Please design the wall piece for the base of a motion platform. The base is a three-sided box, and its walls close round a 6.35 mm steel floor plate: sides 199.9 mm from the middle, corners of 20 mm radius, underside 1 mm above the wall's lower edge. A lid lies on top at 89 mm and reaches 203 mm from the middle.

Along each side, s runs anticlockwise from its middle. A 63.5 mm outrigger tube lies against the outer face from s = 25 (its end plug) toward minus. It is held by M12 bolts at s = -8 and -276, 31.75 mm up, with up to 1.4 kN of vertical load on one bolt. An M16 panel connector sits at s = 137, 48 mm up. A seat plate is welded across each corner. Indoor use; 15 pieces a year.

Three identical pieces make the ring, each one corner with part of two sides. That needs a single bend per piece, where a one-piece ring would have to close on itself in the brake.

Laser-cut S235 sheet of 3 mm welds straight to floor and seats. At the bolt it sees 1,400 / (12 × 3.04) = 38 MPa of bearing pressure. The strip turns through 120 degrees at a 20 mm inside radius, to follow the floor's corner, and stands 89 mm high to carry the lid.

The butt welds sit at s = 40 and not at mid-side. There they are 15 mm past the tube's plug, so no weld bead lifts the tube off the wall. The two 13 mm bolt holes fall on one leg of the piece and the 16.2 mm connector hole on the other. All are cut in the flat, well away from the bend.

The model, in CadQuery:

```python
"""Base wall."""

import math
import cadquery as cq

clear = {3: 3.4, 4: 4.5, 5: 5.5, 6: 6.6, 8: 9.0, 12: 13.0}
inradius, wall_t, corner_r = 203, 3.04, 20
base_h = 89
base_seam = 40
tube_d = 63.5
outrigger_bolts = (-8, -276)
wall_port, wall_port_d = (137, 48), 16.2
base_holes = [(s, tube_d / 2, clear[12]) for s in outrigger_bolts] + [(*wall_port, wall_port_d)]


def cos(angle):
    return math.cos(math.radians(angle))


def sin(angle):
    return math.sin(math.radians(angle))


def turned(point, angle):
    return (point[0] * cos(angle) - point[1] * sin(angle), point[0] * sin(angle) + point[1] * cos(angle))


def triangle(radius, corner, height):
    return cq.Workplane("XY").polygon(3, 4 * radius).extrude(height).edges("|Z").fillet(corner)


def wall_side(s, seam):
    return 60 if s < seam else -60


height = base_h
seam = base_seam
holes = base_holes

section = (
    cq.Workplane("XY")
    .polyline([turned((150, seam), -60), turned((260, seam), -60), (520, 0), turned((260, seam), 60), turned((150, seam), 60)])
    .close()
    .extrude(height)
)
wall = (
    triangle(inradius, corner_r + wall_t, height)
    .cut(triangle(inradius - wall_t, corner_r, height))
    .intersect(section)
)
for s, z, d in holes:
    drill = cq.Workplane("YZ", origin=(inradius, s, z)).circle(d / 2).extrude(-wall_t)
    wall = wall.cut(drill.rotate((0, 0, 0), (0, 0, 1), wall_side(s, seam)))

result = wall
```
